A motor controller sits on top of each drone arm, held down at one end by a metal U-strap. Something has to fill the space between them and the arm tube, so that the controller neither rattles nor rubs through the tube's anodising.

Measured from the tube's axis: the tube is 40 mm in diameter, the strap's round inside has a radius of 22.5 mm, and the controller's flat underside is 22.5 mm above the axis. The strap is 28 mm wide. The part goes on over the bare end of the tube before anything else is fitted, and should stay put during assembly.

It lives outdoors in water, sun and vibration at around 46 Hz. It carries no thrust. Quantity: 800 a year.

The space is 22.5 − 20 = 2.5 mm, and the filler has to stay under pressure in it for years. EPDM rubber stands water and sunlight, and a plain ring can be cut from extruded tube without a mould.

The bore is 39 mm, 1 mm under the tube, so the ring stretches on and grips where it is put. The outside is 46 mm, which gives a free wall of 3.5 mm. Stretched, that is still about 3.4 mm. Strap and controller then squeeze it by roughly a quarter, enough to take up tolerances.

The length is 28 mm, the same as the strap, so the whole width of the metal bears on rubber and neither edge touches the tube.

The part in CadQuery (millimetres):

```python
"""Strap collar."""

import cadquery as cq

TUBE_D = 40
STRAP_W = 28
COLLAR_D = 46

outside = COLLAR_D
bore = TUBE_D - 1

result = cq.Workplane("XY").circle(outside / 2).circle(bore / 2).extrude(STRAP_W)
```
